A robot's equipment shelf stands on four slender posts, which sway when the robot pushes. This part braces the right side of the shelf fore and aft.

Heights are from the top of the base plate, x runs aft from the wheel axle and y outward from the centreline. The base plate is stainless steel and ends at y = 87. The shelf's underside is at 90, with holes for M4 screws from above at x = -45 and -29, y = 70.

Peak drive puts 150 N of level force on each side at shelf height. A sensor mount fills the space ahead of x = -57, a circuit board reaches out to y = 62 near the base, and the tyre begins at y = 130. The robot works indoors. Make 60 a year.

A triangle stops the sway with little metal. I laser it in one piece from 2 mm stainless 304, so that it can be welded to the base plate, and bend one flange.

An upright strut, 16 mm wide, starts at x = -52, clear of the sensor mount. A sloping brace runs from its top to x = 30 to 48 at the base. With 150 N level, the brace carries about 150 x 102/68 = 225 N. Taken as 13 x 2 mm throughout, it would buckle at about 1.6 kN with pinned ends.

The sheet stands at y = 82, inside the plate's edge. Its top turns inward to y = 63 and makes a 30 mm long flange under the shelf. Two 5.4 mm holes there take self-clinching M4 nuts, of the hardened kind for stainless sheet, so the shelf is screwed down from above. Each bar also has a 4 mm hole.

The model, in OpenSCAD:

```openscad
// Right side frame, lying flat: y is the height over the base plate, and z runs inward from the sheet's outer face, which stands 83 from the centreline.

$fn = 96;
eps = 0.01;

SHEET = 2;
STRUT_Y = 82;
STRUT_W = 16;
STRUT_X = -52;
BRACE_W = 18;
BRACE_X = 30;
// where the brace's edges end; height and diameter of a hole in each bar
BRACE_NECK = 72;
BRACE_TOP = 80;
STRUT_HOLE = [30, 4];
// the side frame's top flange, and its screws from the edges
FLANGE_L = 30;
FLANGE_Y = 63;
FLANGE_EDGE = 7;
LOWER_UPRIGHT = 90;
CLINCH_HOLE = 5.4;

FLANGE_XS = [STRUT_X + FLANGE_EDGE, STRUT_X + FLANGE_L - FLANGE_EDGE];
STRUT_TOP = LOWER_UPRIGHT - 2 * SHEET;
m = SHEET / 2;

// The section of the top flange, with a square bend of inside radius SHEET.
module flange_section() {
    bend = [STRUT_TOP, 2 * SHEET];
    tip = m + STRUT_Y - FLANGE_Y;
    step = 90 / ceil($fn / 4);
    polygon([
        [BRACE_TOP, 0],
        for (a = [-90 : step : 0]) bend + 2 * SHEET * [cos(a), sin(a)],
        [LOWER_UPRIGHT, tip],
        [LOWER_UPRIGHT - SHEET, tip],
        for (a = [0 : -step : -90]) bend + SHEET * [cos(a), sin(a)],
        [BRACE_TOP, SHEET]
    ]);
}

// Strut and brace, up to the bend; y is the height over the base plate.
module side_frame_outline() {
    root = STRUT_X + STRUT_W;
    end = STRUT_X + FLANGE_L;
    level = STRUT_HOLE[0];
    d = STRUT_HOLE[1];
    fore = BRACE_X + (root - BRACE_X) * level / BRACE_NECK;
    aft = BRACE_X + BRACE_W + (end - BRACE_X - BRACE_W) * level / BRACE_TOP;
    difference() {
        union() {
            translate([STRUT_X, 0]) square([STRUT_W, STRUT_TOP]);
            polygon([
                [BRACE_X, 0], [BRACE_X + BRACE_W, 0], [end, BRACE_TOP],
                [end, STRUT_TOP], [root, STRUT_TOP], [root, BRACE_NECK]
            ]);
        }
        for (x = [STRUT_X + STRUT_W / 2, (fore + aft) / 2])
            translate([x, level]) circle(d = d);
    }
}

module flange_holes() {
    for (x = FLANGE_XS)
        translate([x, LOWER_UPRIGHT + eps, m + STRUT_Y - FLANGE_Y - FLANGE_EDGE])
            rotate([90, 0, 0])
                cylinder(d = CLINCH_HOLE, h = SHEET + 2 * eps);
}

difference() {
    union() {
        linear_extrude(SHEET) side_frame_outline();
        translate([STRUT_X, 0, 0])
            rotate([90, 0, 90])
                linear_extrude(FLANGE_L) flange_section();
    }
    flange_holes();
}
```
